A small oil accumulator in a knee damper has a piston with oil above it and a coil spring in air below. This part closes the air end.

From the cap's outer face, which rests on a snap ring for a 20 mm bore:
- Bore: 20 mm.
- Spring: 19.2 mm outside, 13.2 mm inside. It needs 56 mm between its seats when the piston's seat is at 59 mm.
- The piston's stem, 12.8 mm in diameter, ends at 42 mm. The piston may come down 16 mm from there and must then stop on this part; the spring pushes with about 495 N at that point.
- Air must pass in and out. A stick-on membrane, 10 mm across, keeps water out.
- While the damper is filled, an M3 screw from outside must reach the stem and hold the piston back.

5,000 a year; splashes and -10 to +60 °C.

One turned piece does four jobs: lid, spring seat, piston stop and vent. 7075 is light and turns cleanly.

The flange is 3 mm thick, which gives the spring its 56 mm, and 19.92 mm across, so it slides into the bore. It needs no seal against oil, since only air lies behind it, but it does need one against water: through an open gap of 0.04 mm a side, splashes would creep past the membrane to the spring. So once the snap ring is in, a bead of neutral silicone sealant closes the joint all round, from the cap's face over the ring to the bore, and leaves the middle 10 mm clear for the membrane. The bead has to be cut away before the ring can come out again.

From the flange a post rises to 26 mm, where the stem must stop after 16 mm of travel. It is 12.8 mm in diameter, 0.2 mm a side inside the spring, so it also keeps the coils centred. The post is bored out to 10 mm. The hollow saves about 4 g. The flange carries the spring, so the post takes only what the oil pushes beyond that; even another 495 N would press its chamfered tip with just 16 MPa.

A 4.5 mm hole through the flange passes the M3 filling screw and later serves as the vent. It leaves a flat ring 2.75 mm wide for the membrane to stick to.

The model, in CadQuery:

```python
"""End cap."""

import cadquery as cq

STORE_BORE = 20
SLIDE_GAP = 0.04
END_CAP_THICK = 3  # a bead of neutral silicone over the snap ring keeps water out of the gap round this flange
END_CAP_POST = 26
POST_R = 6.4
STORE_R = STORE_BORE / 2 - SLIDE_GAP
END_CAP_OUTSIDE = [(STORE_R, 0), (STORE_R, END_CAP_THICK - 0.5), (STORE_R - 0.5, END_CAP_THICK), (POST_R, END_CAP_THICK), (POST_R, END_CAP_POST - 0.5),
                   (POST_R - 0.5, END_CAP_POST)]
VENT_D = 4.5
END_CAP_HOLLOW = 10

result = (
    cq.Workplane("XZ")
    .polyline([(0, 0), *END_CAP_OUTSIDE, (0, END_CAP_POST)])
    .close()
    .revolve(360, (0, 0), (0, 1))
    .cut(cq.Workplane("XY").circle(VENT_D / 2).extrude(END_CAP_POST))
    .cut(cq.Workplane("XY", origin=(0, 0, END_CAP_THICK)).circle(END_CAP_HOLLOW / 2).extrude(END_CAP_POST - END_CAP_THICK))
)
```
